A robot's elbow is driven by a crank through a pair of links, one on each side of the middle plane. Design the link.

- It joins two steel pins, 11.96 mm in diameter and 148 mm apart.
- Room along the pins: from 5 mm to 13 mm from the middle plane, between a crank disc or sleeve on the inside and a cap or the next link on the outside.
- At the drive's peak each link carries 500 N, in pull or push.
- It swings through about 55° on the crank's pin, back and forth all shift, and nobody will grease it.
- A little play is acceptable, as an encoder on the elbow sees it.
- Dust is present.
- 300 a year.

No grease, slow swinging and tolerated play point to flanged polymer bushes, 12 x 14 x 8 mm. At 500 N their pressure is 500 / (12 × 7.9) = 5.3 MPa. With a 1 mm flange inside, the link itself can be 6 mm thick and still stay within the 8 mm of room.

I mill it from 6061 plate and bore both eyes in one set-up, so that spacing and parallelism come from the machine. The bar is 27 mm wide, which leaves 6.5 mm round each 14 mm bore.

The link is a C, its centre line up to 25 mm off the straight line between the eyes. That adds bending: 500 × 25 / 729 = 17 MPa, plus 3 MPa direct. About 20 MPa is little for 6061-T6.

Both faces of each eye have a lead-in, so a bush can enter from either side and one piece serves left and right.

CAD program (CadQuery, mm):

```python
"""C link, lying on z = 0 with its first eye on the origin.

In place, its inner face is 6 mm from the middle plane: z = 0 on one side of the robot, z = 6 on the other.
"""

import math
import cadquery as cq


def polar(radius, angle, about=(0, 0)):
    return (about[0] + radius * math.cos(math.radians(angle)), about[1] + radius * math.sin(math.radians(angle)))


def heading(a, b):
    return math.degrees(math.atan2(b[1] - a[1], b[0] - a[0]))


def between(a, b):
    return (b[0] - a[0], b[1] - a[1])


def crossing(a, ra, b, rb):
    """The pin that lies ra from a and rb from b, to the right of the line from a to b."""
    span = math.dist(a, b)
    return polar(ra, heading(a, b) - math.degrees(math.acos((span ** 2 + ra ** 2 - rb ** 2) / (2 * span * ra))), a)


LEAD_IN = 0.4
BUSH_D = 14
LINK_T = 6
SHOULDER = (-31, 303)
LEAN, ARM_L = 10, 385
PITCH_DOWN = 21.5                                     # of the forearm
ELBOW_AT = polar(ARM_L, 90 + LEAN, SHOULDER)
TAIL_PIN = (162, 16)
ROD_L = 321
RELAY_AT, RELAY_L = (-5, 49), 160                     # the relay links' pivot on the upper arm, and their length
DISC_L = 97
C_LINK_L = 148
C_LINK_W = 27
PIN_T = polar(math.hypot(*TAIL_PIN), heading((0, 0), TAIL_PIN) + PITCH_DOWN, ELBOW_AT)      # elbow's tail to rods
PIN_R = polar(math.hypot(*RELAY_AT), heading((0, 0), RELAY_AT) + LEAN, SHOULDER)      # relay links to arm
PIN_P = crossing(PIN_R, RELAY_L, PIN_T, ROD_L)                         # rods to relay links and C links
PIN_Q = crossing(SHOULDER, DISC_L, PIN_P, C_LINK_L)                    # C links to crank disc
C_LINK_KNEE = (12, -105, 50)

start = (0, 0)
knee, bend_r = C_LINK_KNEE[:2], C_LINK_KNEE[2]
end = between(PIN_P, PIN_Q)
half_w = C_LINK_W / 2

# The link turns right at the knee, about the centre of the bend
arrive, leave = heading(start, knee), heading(knee, end)
middle = (arrive + leave) / 2
centre = polar(bend_r / math.cos(math.radians((leave - arrive) / 2)), middle - 90, knee)
outer_r, inner_r = bend_r + half_w, bend_r - half_w

link = (
    cq.Workplane("XY")
    .moveTo(*polar(half_w, arrive + 90, start))
    .lineTo(*polar(outer_r, arrive + 90, centre))
    .threePointArc(polar(outer_r, middle + 90, centre), polar(outer_r, leave + 90, centre))
    .lineTo(*polar(half_w, leave + 90, end))
    .threePointArc(polar(half_w, leave, end), polar(half_w, leave - 90, end))
    .lineTo(*polar(inner_r, leave + 90, centre))
    .threePointArc(polar(inner_r, middle + 90, centre), polar(inner_r, arrive + 90, centre))
    .lineTo(*polar(half_w, arrive - 90, start))
    .threePointArc(polar(half_w, arrive + 180, start), polar(half_w, arrive + 90, start))
    .close()
    .extrude(LINK_T)
)

# Seats for the flanged bushes, with a lead-in on both faces
link = (
    link.faces(">Z")
    .workplane(origin=(0, 0, 0))
    .pushPoints([start, end])
    .hole(BUSH_D)
    .edges(cq.selectors.RadiusNthSelector(0))
    .chamfer(LEAD_IN)
)

result = link
```
